Where the cable enters a valve's plug, a rubber grommet seals it. This piece squeezes the grommet, and its grey marks the valve's side a. Distances run from the end face of the plug's barrel.

- Barrel: female thread Pg 11, 18.6 x 1.41 mm, 10.5 mm deep.
- A steel washer, 16.8 mm outside and 12.6 inside, lies on the grommet. Before tightening, its outer face is 7 mm inside the barrel.
- From there the piece must advance at least 2 mm.
- Cable: 8 to 10 mm, straight through.
- Turned with a spanner; up to 30 mm across.
- Coolant and oil mist.
- 50,000 a year in grey, and as many in black for the other side.

Coolant and the need for two colours make this a moulding, in PA6-GF30 like many glands. The external thread is formed by two split jaws, so nothing has to unscrew in the mould.

The shank is 10 mm long. Its first 7 mm carry the Pg 11 thread and reach the washer. A plain neck, 17 mm across, takes the other 3 mm, so the head starts 3 mm off the barrel and the nut can advance by that much.

The bore is 12.6 mm at the outer end and opens to 12.9 at the washer, as draft. A 10 mm cable passes freely, and the nut still bears on the washer.

The head is a hexagon 4.5 mm long, 19 mm across flats and 22 across corners, with a shallow hollow along each flat. The wall is about 2 mm at the neck and 2.7 mm behind the hollows.

The part in build123d (millimetres):

```python
"""Grey gland nut. A hexagon with a shallow hollow along each flat, a neck and the thread.

x runs outward from the end that meets the washer, which lies 7 mm inside the barrel before tightening.
"""

from math import radians, tan
from build123d import *

DRAFT = 0.6
SLOPE = tan(radians(DRAFT))
GLAND_THREAD = 18.6
GLAND_SHANK_L = 10
GLAND_HEAD_L = 4.5
GLAND_CORNERS = 22
GLAND_BORE = 12.6
GLAND_NECK_D, GLAND_NECK_L, GLAND_CORNER_R, GLAND_HOLLOW_R, GLAND_HOLLOW_DEPTH = 17, 3, 0.5, 7, 0.5


def half_section(points):
    """The face between (x, diameter) points, to revolve about x."""
    return Face(Wire.make_polygon([(x, d / 2) for x, d in points]))


neck_x, flank = GLAND_SHANK_L - GLAND_NECK_L, (GLAND_THREAD - GLAND_NECK_D) / 2
with BuildPart() as nut:
    with BuildSketch(Plane.YZ.offset(GLAND_SHANK_L)) as head:
        hexagon = RegularPolygon(GLAND_CORNERS / 2, 6)
        fillet(head.vertices(), GLAND_CORNER_R)
        with PolarLocations(hexagon.apothem - GLAND_HOLLOW_DEPTH + GLAND_HOLLOW_R, 6, 30):
            Circle(GLAND_HOLLOW_R, mode=Mode.SUBTRACT)
    extrude(amount=GLAND_HEAD_L, taper=DRAFT)
    revolve(half_section([(0, 0), (0, GLAND_NECK_D), (flank, GLAND_THREAD), (neck_x - flank, GLAND_THREAD), (neck_x, GLAND_NECK_D),
                          (GLAND_SHANK_L, GLAND_NECK_D), (GLAND_SHANK_L, 0)]), Axis.X)
    length = GLAND_SHANK_L + GLAND_HEAD_L
    revolve(half_section([(0, 0), (0, GLAND_BORE + 2 * SLOPE * length), (length, GLAND_BORE), (length, 0)]), Axis.X, mode=Mode.SUBTRACT)

result = nut.part
```
